- An ornament that closes the open end of a steel tube on a table sculpture.
- Datum: the tube's end face. The tube is 12 mm outside and bored 9.2 mm for a depth of 11 mm.
- Rings turn past it: everything must stay within 13 mm of the tube's axis.
- People lean on it. Take 100 N square to the tube's axis, at the outermost point of the ornament.
- Hands and dusters touch it, so it must not catch or cut, and the tube's cut edge must not show.
- Dark, for dry rooms.
- Two per sculpture, 400 a year.

A small round ornament at 400 a year is a turning job. Mild steel S235 brazes to the tube and takes the same black finish.

- **Plug:** 9.1 mm in the 9.2 mm bore, which leaves a braze gap. It is 10 mm long, so it stops 1 mm short of the bottom and the bead seats on the tube.
- **Bead:** 12.6 mm across, so it overhangs the 12 mm tube by 0.3 mm all round and hides its edge.
- **Cone and ball:** behind a shallow groove, a cone tapers to a neck of about 5.2 mm under a 9.5 mm ball. A round end gives cloth and fingers nothing to catch on.
- **Strength:** the ball's far side is 9 mm beyond the neck, so 100 N gives 0.9 N·m, or about 65 MPa. At the plug, 100 N × 30 mm gives about 40 MPa.

CAD program (OpenSCAD, mm):

```openscad
/* Finial. */

$fn = 96;
eps = 0.01;

JOINT_GAP = 0.1;  // for braze and solder
SOCKET_D = 9.2;
FINIAL_L = 25;
FINIAL_TIP_D = 9.5;
FINIAL_NECK_D = 5;
FINIAL_CONE_D = 11.5;
FINIAL_BEAD_D = 12.6;
FINIAL_BEAD_L = 2;
FINIAL_BEAD_EDGE = 0.3;
FINIAL_GROOVE_W = 2;
FINIAL_GROOVE_DEPTH = 1.2;
FINIAL_PLUG_L = 10;
CHAMFER = 0.5;
COVE_R = 0.6;
PLUG_R = (SOCKET_D - JOINT_GAP) / 2;

bead_r = FINIAL_BEAD_D / 2;
tip_r = FINIAL_TIP_D / 2;
neck_z = FINIAL_L - FINIAL_TIP_D / 2 + 1;

module round_outer(r) {
    offset(r = r) offset(delta = -r) children();
}

module round_inner(r) {
    offset(r = -r) offset(delta = r) children();
}

module plug_section() {
    polygon([
        [0, -FINIAL_PLUG_L], [PLUG_R - CHAMFER, -FINIAL_PLUG_L],
        [PLUG_R, CHAMFER - FINIAL_PLUG_L], [PLUG_R, eps], [0, eps]
    ]);
}

// Full width, with the ball at the tip; the bead runs on below z = 0
module head_outline() {
    for (m = [0, 1])
        mirror([m, 0])
            polygon([
                [0, -FINIAL_BEAD_L], [bead_r, -FINIAL_BEAD_L], [bead_r, FINIAL_BEAD_L],
                [bead_r - FINIAL_GROOVE_DEPTH, FINIAL_BEAD_L + FINIAL_GROOVE_W / 2],
                [FINIAL_CONE_D / 2, FINIAL_BEAD_L + FINIAL_GROOVE_W],
                [FINIAL_NECK_D / 2, neck_z], [0, neck_z]
            ]);
    translate([0, FINIAL_L]) circle(r = tip_r);
}

module head_section() {
    round_outer(FINIAL_BEAD_EDGE)
        intersection() {
            // bead top, groove, cone foot and neck
            round_inner(COVE_R) round_outer(COVE_R) head_outline();
            translate([-FINIAL_BEAD_D, 0])
                square([2 * FINIAL_BEAD_D, FINIAL_L + FINIAL_TIP_D]);
        }
}

// Half section, as (radius, height)
module section() {
    plug_section();
    intersection() {
        head_section();
        translate([0, -1])
            square([FINIAL_BEAD_D, FINIAL_L + FINIAL_TIP_D]);
    }
}

rotate_extrude() section();
```
